A rib for a drone's wing, at the inboard end of the opening for the control surface.

Distances run aft from the leading edge; the chord is 428 mm.
- Inner faces of the skins, above and below the chord line: 18.5 and 11.9 mm at 43 mm; 24.2 and 14.8 at 128; 18.6 and 13.5 at 214; 9.8 and 8.3 at 299.
- Leading-edge strip: back face at 9.4 mm.
- Main spar at 162.5 mm: a 3 mm web with a 10 x 1.5 mm strip above and below, crossing at 25.5° from square.
- Rear web at 310 mm: 3 mm, 21.7° from square.
- Four full-depth foam stringers, 4 mm thick, at 62, 113, 210 and 259 mm.
- A 3 mm servo lead passes at 235 mm.
- The opening starts 3 mm outboard, from about 320 mm aft.
- Air load: 42 N at 5 g.

Webs and stringers are in place first, and the rib comes down from above. 600 a year.

The load is small; what matters is that the rib sets the section's shape and drops in without measuring. I laser-cut it from 3 mm aircraft plywood and varnish it.

The outline stops 0.15 mm short of the skins, for glue. Slots for both webs open downward and reach half the depth, so rib and web halve into each other. They are 5.0 and 4.6 mm wide, because a 3 mm web crossing at an angle needs more than its own thickness. The spar strips lie in shallow notches at top and bottom.

At the stringers the rib gives up only about 6 mm at its lower edge, and the foam is cut away above. The wood is the stronger of the two, so it keeps the depth.

Five round holes, up to about 24 mm, save weight and leave some 7 mm of wood over and under them. The rearmost passes the servo lead. The rib runs on behind the rear web to 95% of the chord, because the skins have a free edge beside the opening and would flutter there.

CAD program (FreeCAD, mm):

```python
"""Elevon rib.

x runs aft from the point where the two wings' leading edges meet, y up from the chord line, z toward the tip.
The leading edge at this rib, from which the brief measures, lies at x = 507.
"""

import math
import FreeCAD as App
import Part
from FreeCAD import Vector

GLUE = 0.15  # glue line between a shell and what is bonded in it
PARTING = 0.08  # each skin stops this short of its parting plane, for the glue
PLAY = 0.2  # of a tab in its slot
PLY = 3
SKIN = 0.5
TAIL_EDGE = 0.25  # the skins are trimmed flat at the parting plane, to this thickness at the trailing edge
SWEEP = 29.4
ROOT_CHORD, TIP_CHORD = 634, 312
TIP_X = 1405  # tip
UPPER = ((0, 0), (1, 1.45), (4, 2.95), (10, 4.4), (20, 5.45), (30, 5.7), (40, 5.3), (50, 4.4), (60, 3.3), (70, 2.34), (80, 1.56))  # per cent of chord
LOWER = ((0, 0), (1, 1.1), (4, 2.05), (10, 2.85), (20, 3.35), (30, 3.5), (40, 3.45), (50, 3.2), (60, 2.64), (70, 1.98))
STATIONS = [k / 24 for k in range(25)]  # square roots of the chord fractions that sections pass through
MAIN_SPAR, REAR_SPAR = 0.38, 0.725  # chord fractions
CAP_W, CAP_T = 10, 1.5  # carbon spar caps
RIB_RIM, RIB_HOLE = 8, 30  # from a lightening hole to the outside of the skin, and the hole's largest size
STRINGERS = (0.145, 0.265, 0.49, 0.605)
STRINGER_T = 4
STRINGER_LAP = 6
NOSE_STRIP = 0.022
BOND = 0.1  # glue at the webs, spar caps, stringers and leading-edge strip


def smooth(rows, x):
    """The values of a table at x, on a fair curve through its rows."""
    k = max(0, min(len(rows) - 2, sum(r[0] <= x for r in rows) - 1))
    step = rows[k + 1][0] - rows[k][0]
    t = (x - rows[k][0]) / step

    def slope(j, i):
        a, b, c = rows[max(j - 1, 0)], rows[j], rows[min(j + 1, len(rows) - 1)]
        if a is b or b is c:
            return (c[i] - a[i]) / (c[0] - a[0])
        return ((b[i] - a[i]) / (b[0] - a[0]) * (c[0] - b[0]) + (c[i] - b[i]) / (c[0] - b[0]) * (b[0] - a[0])) / (c[0] - a[0])

    return [(1 + 2 * t) * (1 - t) ** 2 * rows[k][i] + t * t * (3 - 2 * t) * rows[k + 1][i] + step * t * (1 - t) * ((1 - t) * slope(k, i) - t * slope(k + 1, i)) for i in range(1, len(rows[0]))]


def cos(degrees):
    return math.cos(math.radians(degrees))


def tan(degrees):
    return math.tan(math.radians(degrees))


def chord(x):
    return ROOT_CHORD + (TIP_CHORD - ROOT_CHORD) * x / TIP_X


def chord_y(x, u):
    return x * tan(SWEEP) + u * chord(x)


def ordinate(u, up):
    """Height of the section over its chord; it runs straight from the last but one row to the trailing edge."""
    rows = UPPER if up > 0 else LOWER
    start, high = rows[-2]
    if u * 100 >= start:
        return high * (1 - u) / (100 - start)
    return smooth([(math.sqrt(at / 100), z) for at, z in rows], math.sqrt(u))[0] / 100


def surface(x, u, up):
    return Vector(x, chord_y(x, u), up * (PARTING + TAIL_EDGE * (1 - max(0, 1 - u / 0.3) ** 2) + chord(x) * ordinate(u, up)))


def skin(x, u, up, depth=0):
    """The point of the section at x that lies `depth` under a surface."""
    here = surface(x, u, up)
    out = (surface(x + 0.01, u, up) - here).cross(surface(x, u + 1e-9 + u * 1e-5, up) - here).normalize() * up
    if u == 0:
        out = Vector(out.x, out.y, 0).normalize()
    return here - Vector(0, out.y, out.z) * (depth / (out.y**2 + out.z**2))


def rib_outline(x, depth, end):
    """The section at x, as a face in Y and Z."""
    upper, lower = ([skin(x, t * t * end, up, depth) for t in ts] for up, ts in ((1, STATIONS[:0:-1]), (-1, STATIONS[1:])))
    nose = Vector(skin(x, 0, 1, depth).y, 0, 0)
    flat = [Vector(p.y, p.z, 0) for p in upper] + [nose] + [Vector(p.y, p.z, 0) for p in lower]
    curve = Part.BSplineCurve()
    curve.interpolate(Points=flat, Parameters=[float(k) for k in range(len(flat))])
    return Part.Face(Part.Wire([curve.toShape(), Part.makeLine(flat[-1], flat[0])]))


def spar_sweep(u):
    return math.degrees(math.atan(chord_y(1, u) - chord_y(0, u)))


def spar_z(x, u, up, width):
    """The height at which a flat strip along a spar meets its skin."""
    aside = width / 2 / cos(spar_sweep(u)) / chord(x)
    return up * min(abs(skin(x, u + k * aside, up, SKIN + BOND * 1.5).z) for k in (-1, 1))


def web_z(x, u, up):
    return spar_z(x, u, up, PLY) if u == REAR_SPAR else spar_z(x, u, up, CAP_W) - up * (CAP_T + BOND)


def web_middle(x, u):
    return (web_z(x, u, 1) + web_z(x, u, -1)) / 2


def window(xs, ys):
    """A rectangular cutter through the plate."""
    return Part.makeBox(abs(xs[1] - xs[0]), abs(ys[1] - ys[0]), 2 * PLY, Vector(min(xs), min(ys), -PLY))


def about(middle, size):
    return middle - size / 2, middle + size / 2


def crossing(u, width):
    """The width of slot that a strip needs where it crosses a plywood plate at the sweep of spar u."""
    return width / cos(spar_sweep(u)) + PLY * tan(spar_sweep(u)) + PLAY


def stringer_lap(x, u):
    """The height at which a stringer and a rib meet in their halving."""
    return min(skin(x, u, -1, SKIN).z + STRINGER_LAP, 0)


x, end, spars, lightening = 900, 0.95, (MAIN_SPAR, REAR_SPAR), (0.085, 0.205, 0.32, 0.435, 0.55)

outline = rib_outline(x + PLY / 2, SKIN + GLUE, end)
plate = outline.extrude(Vector(0, 0, PLY / 2)).fuse(outline.extrude(Vector(0, 0, -PLY / 2))).removeSplitter()

cutters = [window((0, chord_y(x + PLY / 2, NOSE_STRIP) + BOND), (-50, 50))]
for u in spars:
    y = chord_y(x, u)
    cutters.append(window(about(y, crossing(u, PLY)), (-50, web_middle(x, u) + BOND / 2)))
    if u != REAR_SPAR:
        for up in (1, -1):
            cutters.append(window(about(y, crossing(u, CAP_W)), (web_z(x, u, up), up * 50)))
for u in STRINGERS:
    cutters.append(window(about(chord_y(x, u), crossing(u, STRINGER_T)), (-50, stringer_lap(x, u) + BOND / 2)))
for u in lightening:
    top, bottom = (skin(x, u, up).z for up in (1, -1))
    diameter = min(round(top - bottom - 2 * RIB_RIM), RIB_HOLE)
    cutters.append(Part.makeCylinder(diameter / 2, 2 * PLY, Vector(chord_y(x, u), (top + bottom) / 2, -PLY)))

for cutter in cutters:
    plate = plate.cut(cutter)

result = plate
Part.show(result)
```
